Torque leaves a robot servo through this disc, to which a sheet bracket is bolted. Output axis z, case front face z = 0.

- Shaft: eight round flutes of 3.5 mm diameter on a 12.7 mm circle, 11.8 mm over the tips, z = −1.7 to 4.4. The joint must have no play.
- Bearing inner ring, 15 mm bore and 19.2 mm outside, with its face at z = −1. The opening in the case is 25.5 mm.
- Bracket: leg 36 mm wide, seated at z = 5, with an 18 mm bore and eight M3 screws on a 27 mm circle.
- Cap in that bore: four M2 screws on a 13.5 mm circle, and a 9.1 mm pilot.
- 25.5 N·m at stall, in both directions.
- Students unscrew the bracket often, so threads must last. 1,000 a year.

Often-used threads and a pressed spline ask for a hard, rust-resistant steel. I take 420 stainless bar that is sold hardened and tempered, so nothing distorts after machining. The horn is turned from both sides, broached, drilled and tapped.

The spline's teeth are 0.03 mm wider than the shaft's flutes, which takes out the play; the shaft's tips have 0.1 mm of room on the diameter. With 4.4 mm of full engagement the flanks see 25,500 / (5.25 × 8 × 1.3 × 4.4) = 106 MPa.

The M2 holes reach in to 5.75 mm from the axis, while the spline's hole goes out to 5.95. So each of the four stands behind an inward tooth, which leaves at least 0.9 mm of metal.

A 17.5 mm boss passes through the case and bears only on the inner ring. The flange is 36 mm across, as wide as the bracket's leg, and 4.5 mm thick for the M3 threads. It turns 0.5 mm off the case.

The part in CadQuery (millimetres):

```python
"""Horn."""

import cadquery as cq

LEAD_IN = 0.3  # chamfer on both rims of the flange
HARD_PRESS = 0.03
LIP_T = 1
SPLINE_D = 11.8
SPLINE_ROOT_D = 9.2
SPLINE_TEETH = 8
FLUTE_D = 3.5
FLUTE_CIRCLE = SPLINE_ROOT_D + FLUTE_D
SPLINE_LEAD, SPLINE_TIP_PLAY = 0.5, 0.1
HORN_D, HORN_Z, HORN_GAP = 36, 5, 0.5
HORN_BOSS_D = 17.5  # bears on the inner ring
HORN_CIRCLE, HORN_HOLES = 27, 8
HUB_CIRCLE, HUB_HOLES = 13.5, 4


def turned(points):
    """A round piece, from the (radius, z) corners of its half section."""
    return cq.Workplane("XZ").polyline(points).close().revolve(360, (0, 0, 0), (0, 1, 0))


def countersink(z, mouth):
    """A 90 degree cone from z upward."""
    return cq.Workplane(obj=cq.Solid.makeCone(mouth / 2, 0, mouth / 2, pnt=cq.Vector(0, 0, z)))


def spline(outside, flute_d):
    """The section of the horn's spline, with a flute on +x."""
    return (
        cq.Sketch()
        .circle(outside / 2)
        .parray(FLUTE_CIRCLE / 2, 0, 360, SPLINE_TEETH)
        .circle(flute_d / 2, mode="s")
        .reset()
    )


def horn_hole():
    """Broached for the shaft's spline, with a tooth in front of each hub screw"""
    return spline(SPLINE_D + SPLINE_TIP_PLAY, FLUTE_D + HARD_PRESS)


def ring_of_holes(circle_d, count, d):
    return (
        cq.Workplane("XY")
        .polarArray(circle_d / 2, 0, 360, count)
        .circle(d / 2)
        .extrude(2 * HORN_Z, both=True)
    )


c = LEAD_IN
horn = (
    turned([(0, -LIP_T), (HORN_BOSS_D / 2, -LIP_T), (HORN_BOSS_D / 2, HORN_GAP), (HORN_D / 2 - c, HORN_GAP), (HORN_D / 2, HORN_GAP + c),
            (HORN_D / 2, HORN_Z - c), (HORN_D / 2 - c, HORN_Z), (0, HORN_Z)])
    .cut(cq.Workplane("XY").placeSketch(horn_hole()).extrude(HORN_Z, both=True))
    .cut(countersink(-LIP_T, SPLINE_ROOT_D + 2 * SPLINE_LEAD))
    .cut(ring_of_holes(HORN_CIRCLE, HORN_HOLES, 3))
    .cut(ring_of_holes(HUB_CIRCLE, HUB_HOLES, 2))
)

result = horn
```
